Inside the rubber cup of a vacuum pad, a stiffener keeps the wide top flat and passes a 190 N pull from the rubber to a hollow nipple. The rubber must not peel off it. Measured down from the stiffener's top face, the nipple's M10 × 1.25 stub has full thread from 1.85 to 6.2 mm and ends at 7 mm. Its 13.5 mm shoulder stops on that face, at 2.5 N m.

The cup's top is 51 mm across. Underneath, rubber covers everything outside a 27 mm circle, and a workpiece can come up to 11 mm below the top face. Two 4 mm pegs, 21 mm apart, enter from below to locate the piece in the mould and hold it against the spanner. Production is 20,000 a year, for indoor use with traces of oil.

A disc of DC01 steel, 46 × 3 mm, leaves 2.5 mm of rubber round its edge. If the whole 190 N pulls at its rim, 17.1 mm outside the collar, the bending stress at the collar is about 59 MPa, which soft steel carries.

Flat sheet would catch only 1.15 mm of the stub's full thread, less than one pitch. The die therefore draws a collar 3 mm long and 11.8 mm across, and 4.15 mm engages. The collar ends 6 mm down, clear of the workpiece. A 10.6 mm countersink leads the stub in and still leaves a flat ring 1.45 mm wide for the shoulder.

Four 4 mm holes on a 33 mm circle lie wholly under the rubber, which runs through them and backs up the bond. Two more on a 21 mm circle lie inside the bare area and take the pegs. At this volume a progressive die makes the disc, holes and collar from strip; tapping and a coat for the bond follow.

CAD program (build123d, mm):

```python
"""Support plate. Steel disc that keeps the cup's top flat, with a drawn and tapped collar for the nipple."""

from build123d import *

PLATE_D = 46.0
PLATE_T = 3.0
COLLAR_BORE = 8.8  # drawn to the core size of M10 x 1.25
COLLAR_H = 3.0  # with the sheet it gives 6 of thread
MOUTH_D = 10.6  # countersink that leads the stub in
KEY_HOLES = 4  # the rubber runs through them
KEY_HOLE_D = 4.0
KEY_CIRCLE_D = 33.0
PIN_HOLES = 2  # they take the mould's pins, and later the pegs that hold the cup against the spanner
PIN_HOLE_D = 4.0
PIN_CIRCLE_D = 21.0
STUB_D = 10.0  # M10 x 1.25, ISO 261
COLLAR_D = COLLAR_BORE + PLATE_T
KEY_START = 180 / KEY_HOLES

with BuildPart() as plate:
    with BuildSketch():
        Circle(PLATE_D / 2)
        with PolarLocations(KEY_CIRCLE_D / 2, KEY_HOLES, start_angle=KEY_START):
            Circle(KEY_HOLE_D / 2, mode=Mode.SUBTRACT)
        with PolarLocations(PIN_CIRCLE_D / 2, PIN_HOLES):
            Circle(PIN_HOLE_D / 2, mode=Mode.SUBTRACT)
    extrude(amount=-PLATE_T)
    with BuildSketch(Plane.XY.offset(-PLATE_T)):
        Circle(COLLAR_D / 2)
    extrude(amount=-COLLAR_H)
    CounterSinkHole(STUB_D / 2, MOUTH_D / 2, counter_sink_angle=90)

result = plate.part
```
